When an installer opens a fan's controller to connect its cables, this guard must keep fingers off a circuit board that carries up to 565 V, yet leave the cable terminals free. From the board's top face and the housing's axis, four posts 45 mm high with M4 threads stand at x, y = (−77, −2), (12, 78), (75, −37) and (−2, −50) mm; the terminal blocks are centred at (−24, −70) and (22, −70) and together span x = −36 to 36, an earth screw sits at (0, −83), and the cables come in from the −y side. The board ends in a straight edge at y = −77; beyond it the floor lies 12.6 mm below the board's top face, or 8.1 mm where it is more than 92 mm from the axis. The round housing widens from 215.6 mm at the board to 217.5 mm at the posts' tops, its lid is 56 mm above the board, and 3,000 fans are made a year.

The guard has to cover everything but the terminals, and it must not conduct. Polycarbonate insulates, stands a dropped screwdriver and comes in a V0 grade; injection moulding makes plate and well in one piece.

A plate 2 mm thick lies on the four posts, with 4.5 mm holes for M4 screws. At 214 mm across it leaves about 1.8 mm to the housing, too little for a finger.

An open plate would let a hand reach sideways under it from the terminals. A well with 2 mm walls therefore runs down from the opening to 6 mm above the board, and where there is board beneath, a 12 mm finger can't pass below that edge. Beyond the board's edge the same height would leave 14.1 to 18.6 mm to the floor, over a length of about 21 mm, and a finger could reach round to the live board. So both side walls run 10 mm lower from y = −79 to the rim, to 4 mm below the board's top face, which leaves 8.6 mm at most. The opening is 76 mm wide and starts at y = −62, so both blocks and the earth screw can be reached. On the −y side the well is open to the rim, where the cables come in.

The well narrows toward the board by 1.5° a side, which lets it leave the mould.

The model, in build123d:

```python
"""Inner cover."""

from build123d import *

PLATE_R = 111
DRAFT = 1.5
BOARD_R, BOARD_CHORD = 104, -77
STANDOFFS = [(-77, -2), (12, 78), (75, -37), (-2, -50)]
MAINS_AT = (-24, -70)
GUARD_H, GUARD_T = 45, 2  # over the board
WELL_H, SKIRT_H = 6, -4  # the well's lower edge over the board, and beyond the board's straight edge
UP = (Align.CENTER, Align.CENTER, Align.MIN)


def guard_window(wall):
    """The well over the terminals, which narrows toward the board."""
    with BuildPart() as well:
        with BuildSketch(Plane.XY.offset(GUARD_H + GUARD_T)):
            with Locations((0, MAINS_AT[1] - 22)):
                RectangleRounded(76 + 2 * wall, 60 + 2 * wall, 3 + wall)
        extrude(amount=SKIRT_H - GUARD_H - GUARD_T, taper=DRAFT)
    return well.part


with BuildPart() as guard:
    with Locations((0, 0, GUARD_H)):
        Cylinder(PLATE_R, GUARD_T, align=UP)
    add(guard_window(GUARD_T))
    add(guard_window(0), mode=Mode.SUBTRACT)
    with BuildSketch(Plane.XY.offset(SKIRT_H)):  # only beyond the board's edge do the side walls keep their full depth
        with Locations((0, BOARD_CHORD - 2)):
            Rectangle(2 * PLATE_R, PLATE_R, align=(Align.CENTER, Align.MIN))
    extrude(amount=WELL_H - SKIRT_H, taper=DRAFT, mode=Mode.SUBTRACT)
    with Locations((0, 0, SKIRT_H)):
        Cone(BOARD_R + 2, BOARD_R + 3, GUARD_H + GUARD_T - SKIRT_H, align=UP, mode=Mode.INTERSECT)
    with Locations(*STANDOFFS):
        Hole(4.5 / 2)

result = guard.part
```
